Eight UV-C lamps stand in a circle of 130 mm radius round a mast, one every 45°. Light that goes inward is lost unless something sends it back out. Design that mirror in two equal halves, each serving four lamps: 800 a year.

The mast carries an eight-sided flange at each end, 10 thick and 190 across its flats, with one flat facing each lamp. The outer faces of the flanges touch two lamp plates, 1,030 apart. On the first and fourth flat of each half, both flanges have an M3 thread at mid-thickness, 28 from the flat's middle toward the neighbouring half. Quartz sleeves of 30 mm diameter surround the lamps.

The mirror gets warmer than the mast and must be free to grow. It lives in 254 nm light and is wiped clean. It carries only its own weight.

Aluminium reflects 254 nm light well, where most other metals and silvered glass do not. Soft 1050 sheet, 1 mm thick, takes a polish and folds easily: three bends of 45° give four flats, each square to its lamp. The folds also stiffen the thin sheet over its length.

The column is 192 across its flats, which leaves 19 mm to the sleeves. A half of four flats can go round the flanges without taking the mast apart. Each long edge is trimmed by 0.5 mm, so that the two halves do not bind.

The lower screws pass through 3.4 mm holes and fix the sheet's foot, 0.5 above the lower plate. At the top there are open slots, 3.6 wide, and the sheet ends 2 mm under the upper plate. It grows 0.024 mm per degree, so it could be about 80 °C warmer than the mast before it touched.

CAD program (OpenSCAD, mm):

```openscad
// Reflector. Half of the column: one flat mirror behind each of four lamps.

$fn = 96;

PLATEAU_Z = 631;
PLATEAU_RING_T = 8;
LAMPS = 8;
COLUMN_AF = 192;
MIRROR_T = 1;
MIRROR_FOOT_GAP = 0.5;
MIRROR_HEAD_GAP = 2;  // the warm reflector grows upward, toward the upper plate
MIRROR_SCREW_OFF = 28;
MIRROR_SLOT_W = 3.6;
MIRROR_SLOT_L = 10;
HOOD_POST_H = 25;
UPPER_PLATE_Z = 1628;
FLANGE_T = 10;

LOWER_PLATE_TOP = PLATEAU_Z - PLATEAU_RING_T - HOOD_POST_H;
MAST_H = UPPER_PLATE_Z - LOWER_PLATE_TOP;
MIRROR_SCREW_ANGLES = [0, 135];

half_angle = 180 / LAMPS;
bend_r = MIRROR_T;  // inside radius of the folds
bend_apothem = COLUMN_AF / 2 - MIRROR_T - bend_r;  // the fold centres lie on an octagon this far in
end_y = (COLUMN_AF - MIRROR_T) / 2 * tan(half_angle) - 0.5;
last_face = 3 * 360 / LAMPS;

function polar(r, angle) = [r * cos(angle), r * sin(angle)];

function reverse(points) = [for (i = [len(points) - 1 : -1 : 0]) points[i]];

// One side of the folded sheet, with radius r at its three folds.
function side(r) = let (steps = ceil($fn / LAMPS)) [
    [bend_apothem + r, -end_y],
    for (i = [0 : 2], k = [0 : steps])
        let (a = half_angle * (2 * i + 1))
        polar(bend_apothem / cos(half_angle), a)
            + polar(r, a - half_angle + 2 * half_angle * k / steps),
    polar(bend_apothem + r, last_face) + polar(end_y, last_face + 90)
];

module strip() {
    polygon(concat(side(bend_r + MIRROR_T), reverse(side(bend_r))));
}

module mirror_screw_places(z) {
    for (a = MIRROR_SCREW_ANGLES)
        rotate([0, 0, a])
            translate([COLUMN_AF / 2, MIRROR_SCREW_OFF * (a % 180 == 0 ? -1 : 1), z])
                rotate([0, 90, 0])
                    children();
}

difference() {
    translate([0, 0, MIRROR_FOOT_GAP])
        linear_extrude(MAST_H - MIRROR_FOOT_GAP - MIRROR_HEAD_GAP)
            strip();

    mirror_screw_places(FLANGE_T / 2)
        cylinder(r = 1.7, h = 4, center = true);

    // open slots take up the mast's length
    mirror_screw_places(MAST_H)
        hull()
            for (s = [-1, 1])
                translate([s * (MIRROR_SLOT_L - MIRROR_SLOT_W / 2), 0, 0])
                    cylinder(d = MIRROR_SLOT_W, h = 4, center = true);
}
```
